- Closes the underside of a robot arm's foot, so that fingers and dust stay away from 48 V boards.
- Datum: bench face and the foot's axis. The foot's opening is 161 mm across.
- Seat: four bosses facing down, 4 mm above the bench, each with an M3 thread 74 mm from the axis, at 45° to the foot's sides.
- Four round bosses of 19 mm, for the bench bolts, stand 87.7 mm from the axis at the same angles and reach the bench.
- Nothing may touch the bench, screw heads included.
- It carries no load. It comes off for wiring and service.
- Yearly need: 300.

A flat sheet does this job, and at 300 a year laser cutting needs no tool. I choose 5052-H32, 1 mm thick: it carries nothing, and four screws hold it flat.

The height decides the thickness as well. From the seat at 4 mm, the sheet takes 1 mm and an M3 button head 1.65 mm, which leaves 1.35 mm above the bench.

The disc is 158 mm across, 1.5 mm clear of the opening all round. That gap stops fingers, but not dust: dust stays out only while the foot's rim stands on a flat, closed bench. On an open frame, a closed plate must go under the foot. Four bites of 10.2 mm radius pass the bench-bolt bosses with 0.7 mm to spare. The screw holes are 3.4 mm, and 1.8 mm of sheet remains between each hole and its bite.

The part in FreeCAD (millimetres):

```python
"""Bottom cover. Its underside is z = 0, which lies 3 mm above the bench; the foot's axis is the z axis."""

import FreeCAD as App
import Part
from FreeCAD import Vector
from math import cos, radians, sin, sqrt

BOLT_SQUARE = 124
COVER_R = 79
COVER_SCREW_R = 74
SHEET = 1
CLEAR = {2: 2.4, 2.5: 2.9, 3: 3.4, 4: 4.5, 5: 5.5, 8: 9}


def ring(circle, number, z, start=0):
    """Places on a bolt circle."""
    angles = [radians(start + k * 360 / number) for k in range(number)]
    return [Vector(circle / 2 * cos(a), circle / 2 * sin(a), z) for a in angles]


def ear_places(z):
    return ring(BOLT_SQUARE * sqrt(2), 4, z, 45)


# Turned by 45 degrees so that the cylinder's seam falls in an ear cutout
cover = Part.makeCylinder(COVER_R, SHEET).rotated(Vector(0, 0, 0), Vector(0, 0, 1), 45)
cutouts = [Part.makeCylinder(10.2, SHEET, p) for p in ear_places(0)]
cutouts += [Part.makeCylinder(CLEAR[3] / 2, SHEET, p) for p in ring(2 * COVER_SCREW_R, 4, 0, 45)]

result = cover.cut(cutouts).removeSplitter()
Part.show(result)
```
